Each large joint of the arm is closed by a plastic cap, and this ring holds the cap down. The cap has a flange 2 mm thick and 116 mm across, which lies on the housing's rim. Inside it a raised face, 97.8 mm across, stands 3.5 mm above the flange. Four M2.5 threads, 6 mm deep, lie in the rim on a 108.5 mm circle, 90° apart.

The ring must press the flange evenly and leave nothing that catches a sleeve or a cable, because people lead this arm by hand. It comes off whenever the joint is serviced. Workshop air, some weld spatter. We need 900 a year.

Four small screw heads straight on a 2 mm plastic flange would dent it and let it lift between them. A metal ring spreads their force. I turn it from 6061 tube, since a ring cut from plate would waste the middle, then drill it and coat it orange.

The bore is 98 mm, which slips over the raised face. The outside is 116 mm, level with the flange. At 3.5 mm thick the ring ends flush with the cap, so there is no step to catch on. Each screw hole is counterbored 5 mm wide and 2.5 mm deep: an M2.5 head is 2.5 mm high and disappears, with 1 mm of metal left under it. An M2.5 × 8 then passes 1 mm of ring and 2 mm of flange, and has 5 mm in the housing. The outer top edge has a 0.5 mm chamfer for the hand.

The model, in FreeCAD:

```python
"""Large cap ring, built where it sits in the joint: z = 0 is the face of the link that the joint drives, at the end away from the cap.
The housing's rim is at z = 134.5, and the ring lies on the cap's flange from z = 136.5 to 140."""

import math
import FreeCAD as App
import Part
from FreeCAD import Vector

CLEAR = {2.5: 2.9}
COUNTERBORE = {2.5: 5}
d, length = 116, 140
rim_z = 134.5
cap_d, cap_screw, cap_circle = 98, 2.5, 108.5
CAP_WALL = 2
UP = Vector(0, 0, 1)


def polar(radius, angle, z=0):
    return Vector(radius * math.cos(math.radians(angle)), radius * math.sin(math.radians(angle)), z)


def circle_of(d, count, z):
    """Points on a bolt circle; they straddle the x axis."""
    return [polar(d / 2, 180 / count + 360 / count * k, z) for k in range(count)]


def rims(shape, d):
    """The circular edges of diameter d."""
    return [e for e in shape.Edges if isinstance(e.Curve, Part.Circle) and abs(e.Curve.Radius - d / 2) < 1e-4]


ring_z = rim_z + CAP_WALL
cap_screw_z = ring_z + 1

ring = Part.makeCylinder(d / 2, length - ring_z, Vector(0, 0, ring_z), UP)
ring = ring.cut(Part.makeCylinder(cap_d / 2, length - ring_z, Vector(0, 0, ring_z), UP))
ring = ring.makeChamfer(0.3, rims(ring, cap_d))
ring = ring.makeChamfer(0.5, [e for e in rims(ring, d) if e.CenterOfMass.z > length - 0.01])

holes = []
for p in circle_of(cap_circle, 4, length):
    holes.append(Part.makeCylinder(CLEAR[cap_screw] / 2, length - ring_z, p, -UP))
    holes.append(Part.makeCylinder(COUNTERBORE[cap_screw] / 2, length - cap_screw_z, p, -UP))

result = ring.cut(holes)
Part.show(result)
```
